Lower half of a bench robot's base, 200 a year. It closes the greased gear chamber and houses the belt drive, serviced from below. Datum: bench face, swing axis, y rearward; mm.
- Upper half: meets at z 24, 100 wide, y -50 to 150. M4 at (-43, -30), (30, -43), (±42, 142); 3 mm dowels at (47, 5), (47, 110).
- Bench: M5 through (±41, -41); M6 from below at (±44, 129).
- Gear: 86 across, above z 21. Pinion carrier: 20 across at (0.4, 49.3), 36 above z 27, with screw heads down to z 23.5. Its pulley: 60 across, z 3.8 to 16.5.
- Motor: 50 across at y 100, above z 24, hung from above by a plate 72 x 32, z 21 to 24.
- Slip ring: 25 across on the axis, flange under z 17, M3 at (±12.5, ±12.5).
- Sensor board: M2.5 at (±20, -33), z 8.5.
- Cable guides: M3 at (±28.2, 24.8 and 73.8).
- Sensor lead: (-35, 42).
- Sockets: M16, rear, x 0 and ±25, z 13.5.
- Hatch: 3 thick, flush with the bench face, M3 at (±42.5, -12, 53 and 118).
- Swing stop: 19 wide, radius 34, ±77° about the front, z 12 to 20; 5.5 J.

The piece has rooms on both faces and needs true positions for slip ring and pinion carrier. At 200 a year I mill it from a 6061 block in three set-ups.

A 3 mm web, z 17 to 20, parts grease from belt. The carrier passes it in a 20.1 mm bore with an O-ring groove. The gear chamber has a radius of 44 mm, which leaves a 6 mm side wall.

The swing stop's track is sunk to z 12. Below it the belt room is only 9.5 mm high, so 2.5 mm of floor remains. The track's end walls take the blow. Below the web they are only 2 to 5 mm thick, so a bump at full speed is to be tested.

Behind y 79 the web ends, which opens the way to motor and wiring. The rear wall is 4 mm thick for the panel sockets.

The underside is recessed 3 mm for a flush hatch with six M3 threads, so the base still stands flat on the bench.

The part in CadQuery (millimetres):

```python
"""Base lower."""

import math
import cadquery as cq

PITCH = {1.6: 0.35, 2: 0.4, 2.5: 0.45, 3: 0.5, 4: 0.7, 5: 0.8, 6: 1}  # ISO 261 coarse threads
CLEAR = {1.6: 1.8, 2: 2.4, 2.5: 2.9, 3: 3.4, 4: 4.5, 5: 5.5, 6: 6.6}  # ISO 273 clearance holes
LEAD_IN = 0.5  # chamfer on seats and spigots
TIGHT_PIN = 0.02


def ring_of(radius, angles):
    return [(radius * math.cos(math.radians(a)), radius * math.sin(math.radians(a))) for a in angles]


def corners(x, y):
    return [(x, y), (-x, y), (-x, -y), (x, -y)]


def pair(x, y):
    return [(-x, y), (x, y)]


BASE_W = 100
BASE_L = 200
BASE_SEAM = 24
BASE_CORNER = 3
BASE_REAR = BASE_L - BASE_W / 2
BASE_WALL = 6
REAR_WALL = 4
WEB_Z, GEAR_FLOOR = 17, 20  # the web between the belt room and the greased gear chamber
ROOM_R, ROOM_END = BASE_W / 2 - BASE_WALL, BASE_REAR - REAR_WALL
ROOM_W, ROOM_NOSE, ROOM_CORNER, BOARD_ROOF, BOARD_ROOF_END, WEB_END = 76.4, 20, 3.2, 9.5, -3.5, 79  # belt room
HATCH_T = 3
HATCH_LEDGE = 1.8
HATCH_EAR = 5
HATCH_SCREWS = [*pair(42.5, -12), *pair(42.5, 53), *pair(42.5, 118)]
GUIDE_HOLES = [(28.2, -24.5), (28.2, 24.5)]
BASE_SCREWS = [(-43, -30), (30, -43), *pair(42, 142)]
BASE_DOWELS = [(47, 5), (47, 110)]
BENCH_HOLES = pair(41, -41)
BENCH_THREADS = pair(44, 129)  # M6 from below
SOCKET_HOLE = 16.25
SOCKET_PITCH, SOCKET_LOW = 25, 13.5
MONITOR_Y = -31
MONITOR_Z = 8.5
MONITOR_HOLES = pair(20, -2)
CAPSULE_D = 25
CAPSULE_ROOM = 22.5
CAPSULE_SCREWS = corners(12.5, 12.5)
HOME_LEAD = (-35, 42)
MODULE = 0.8
HELIX = 15
GEAR_TEETH = 102
PINION_TEETH = 17
GEAR_PD, PINION_PD = [MODULE * n / math.cos(math.radians(HELIX)) for n in (GEAR_TEETH, PINION_TEETH)]
PINION_Y = (GEAR_PD + PINION_PD) / 2
PINION_ROOM = 19
ECCENTRIC_D = 20
THROW = 0.4
O_GROOVE_D = 21.5
O_GROOVE_W = 1.3
O_RING_Z = (WEB_Z + GEAR_FLOOR) / 2
STOP_R = 34
STOP_Z = 12
STOP_TRACK = 19
STOP_TRACK_TURN = 77


def pins(points, z, d, height):
    """Upright cylinders from z, downward if the height is negative."""
    return cq.Workplane("XY", origin=(0, 0, z)).pushPoints(points).circle(d / 2).extrude(height)


def tapped(body, points, z, size, depth, way=-1):
    """A blind thread, with its core hole three pitches deeper."""
    body = body.cut(pins(points, z, size, way * depth))
    return body.cut(pins(points, z, size - PITCH[size], way * (depth + 3 * PITCH[size])))


def track_sector(width, start, end, corner):
    """Part of the swing stop's track, between two angles from the base's front."""
    outer, inner = [ring_of(STOP_R + side * width / 2, (start - 90, (start + end) / 2 - 90, end - 90)) for side in (1, -1)]
    return (
        cq.Workplane("XY", origin=(0, 0, STOP_Z))
        .moveTo(*outer[0])
        .threePointArc(outer[1], outer[2])
        .lineTo(*inner[2])
        .threePointArc(inner[1], inner[0])
        .close()
        .extrude(BASE_SEAM)
        .edges("|Z")
        .fillet(corner)
    )


GUIDE_SCREWS = [(side * x, PINION_Y + y) for side in (-1, 1) for x, y in GUIDE_HOLES]
MONITOR_SCREWS = [(x, y + MONITOR_Y) for x, y in MONITOR_HOLES]


def room(height, ledge=0):
    return (
        cq.Workplane("XY", origin=(0, (ROOM_END - ROOM_R) / 2, 0))
        .rect(ROOM_W + 2 * ledge, ROOM_END + ROOM_R + 2 * ledge)
        .extrude(height)
        .edges("|Z and <Y")
        .fillet(ROOM_NOSE + ledge)
        .edges("|Z and >Y")
        .fillet(ROOM_CORNER + ledge)
    )


def rear_room(front, height):
    return (
        cq.Workplane("XY", origin=(0, (front + ROOM_END) / 2, 0))
        .rect(ROOM_W, ROOM_END - front)
        .extrude(height)
        .edges("|Z")
        .fillet(ROOM_CORNER)
    )


part = (
    cq.Workplane("XY", origin=(0, BASE_REAR - BASE_L / 2, 0))
    .rect(BASE_W, BASE_L)
    .extrude(BASE_SEAM)
    .edges("|Z")
    .fillet(BASE_CORNER)
)

# gear chamber: it takes 8 g of NLGI 2 grease
gear_chamber = pins([(0, 0)], GEAR_FLOOR, 2 * ROOM_R, BASE_SEAM).union(
    pins([(THROW, PINION_Y)], GEAR_FLOOR, 2 * PINION_ROOM, BASE_SEAM)
)
part = part.cut(gear_chamber)
part = part.cut(track_sector(STOP_TRACK, -STOP_TRACK_TURN, STOP_TRACK_TURN, 2.1))

# hatch seat
part = part.cut(room(HATCH_T, HATCH_LEDGE).union(pins(HATCH_SCREWS, 0, 2 * HATCH_EAR, HATCH_T)))
part = part.cut(room(BOARD_ROOF))

# belt room
part = part.cut(rear_room(BOARD_ROOF_END, WEB_Z).union(pins([(0, 0)], 0, 2 * CAPSULE_ROOM, WEB_Z)))

# opening to motor and wiring bay
part = part.cut(rear_room(WEB_END, BASE_SEAM))

# monitor posts
part = part.union(pins(MONITOR_SCREWS, MONITOR_Z, 6, BOARD_ROOF - MONITOR_Z))
part = part.cut(pins(MONITOR_SCREWS, STOP_Z, 2.5, -STOP_Z))

# capsule seat
seat_r = (CAPSULE_D + 0.1) / 2
part = part.cut(pins([(0, 0)], WEB_Z, 2 * seat_r, GEAR_FLOOR - WEB_Z))
part = part.cut(cq.Workplane(obj=cq.Solid.makeCone(seat_r + LEAD_IN, seat_r, LEAD_IN, cq.Vector(0, 0, WEB_Z))))

# eccentric seat and its O-ring groove
part = part.cut(pins([(THROW, PINION_Y)], GEAR_FLOOR, ECCENTRIC_D + 0.1, WEB_Z - GEAR_FLOOR))
part = part.cut(pins([(THROW, PINION_Y)], O_RING_Z - O_GROOVE_W / 2, O_GROOVE_D, O_GROOVE_W))

# screws and dowels
part = part.cut(pins(CAPSULE_SCREWS + GUIDE_SCREWS, BASE_SEAM, 3, WEB_Z - BASE_SEAM))
part = tapped(part, HATCH_SCREWS, HATCH_T, 3, 6, way=1)
part = tapped(part, BASE_SCREWS, BASE_SEAM, 4, 11.5)
part = part.cut(pins(BASE_DOWELS, BASE_SEAM, 3 - TIGHT_PIN, -BASE_SEAM))
part = part.cut(pins([*BENCH_HOLES, HOME_LEAD], BASE_SEAM, CLEAR[5], -BASE_SEAM))
part = tapped(part, BENCH_THREADS, 0, 6, 12, way=1)

# sockets in the rear wall
part = part.cut(
    cq.Workplane("XZ", origin=(0, BASE_REAR, SOCKET_LOW))
    .pushPoints([(k * SOCKET_PITCH, 0) for k in (-1, 0, 1)])
    .circle(SOCKET_HOLE / 2)
    .extrude(REAR_WALL)
)

result = part
```
